Inside a robot's forearm, torque has to pass from a belt pulley to the input hub of a reducer half a metre away: 2.7 N m at peak, at up to 2,100 rpm and in both directions. Both hubs have 25 mm bores. Counting from the shoulder inside the pulley, its bore covers 0 to 22 mm, with an M5 set screw at 13; the reducer's bore runs from 461 to a shoulder at 501, with its set screw at 467, on the same side. Each hub has a keyway 3 mm wide under its screw, reaching 14.4 mm from the axis. A separate 17 mm shaft runs through the middle at its own speed and mustn't touch. The 300 made each year are assembled by hand and must come apart again.

Strength hardly matters here: 2.7 N m in a 25 x 20 mm tube is about 1.5 MPa. The neighbours set the diameters, and what's left to decide is fit, length and keys.

A 20 mm bore leaves 1.5 mm all round the inner shaft. Seamless 42CrMo4 tube gives that without deep drilling. It is faced to length and centreless ground to 24.98 mm, so both hubs slide on by hand and run true.

The length is 500 mm. One end stops on the pulley's shoulder, and the other stays 1 mm short of the reducer's, so the tube can't push on its input.

Set screws alone could work loose as the torque reverses, and would score the tube, so each presses on a 3 x 3 x 6 mm key. The seats are only 1.4 mm deep, which leaves 1.1 mm of wall beneath them, and the key then stands 14.1 mm from the axis, inside the hub's keyway.

The part in CadQuery (millimetres):

```python
"""J4 tube, along Z. The pulley's shoulder is at z = -70, so each z here is 70 less than the place counted from that shoulder."""

import cadquery as cq

lead = 0.5  # lead-in of seats and spigots
slide = 0.02  # comes off a shaft that its hubs and bearings slide onto
shaft_keys, key_long = {8: (2, 1.2), 10: (3, 1.8), 17: (3, 1.4), 25: (3, 1.4)}, 6  # DIN 6885 key and its seat's depth, by shaft; shallower in this tube and in the 17 mm shaft inside it
j4_belt_x = -79
j4_tube = (25, 20, -70, 430)
collar_port_x = 397


def key_seat(d, z):
    """On the +X side, under the set screw of a hub."""
    size, deep = shaft_keys[d]
    return (
        cq.Workplane("XY")
        .box(deep + 0.3, size, key_long, centered=(False, True, True))
        .edges("|X")
        .fillet(size / 2 - 0.01)
        .translate((d / 2 - deep, 0, z))
    )


j4_pulley_screw_x = j4_belt_x + 22
outside, inside, start, end = j4_tube

result = (
    cq.Workplane("XY", origin=(0, 0, start))
    .circle((outside - slide) / 2)
    .circle(inside / 2)
    .extrude(end - start)
    .faces("|Z")
    .edges()
    .chamfer(lead)
)
for z in (j4_pulley_screw_x, collar_port_x):
    result = result.cut(key_seat(outside, z))
```
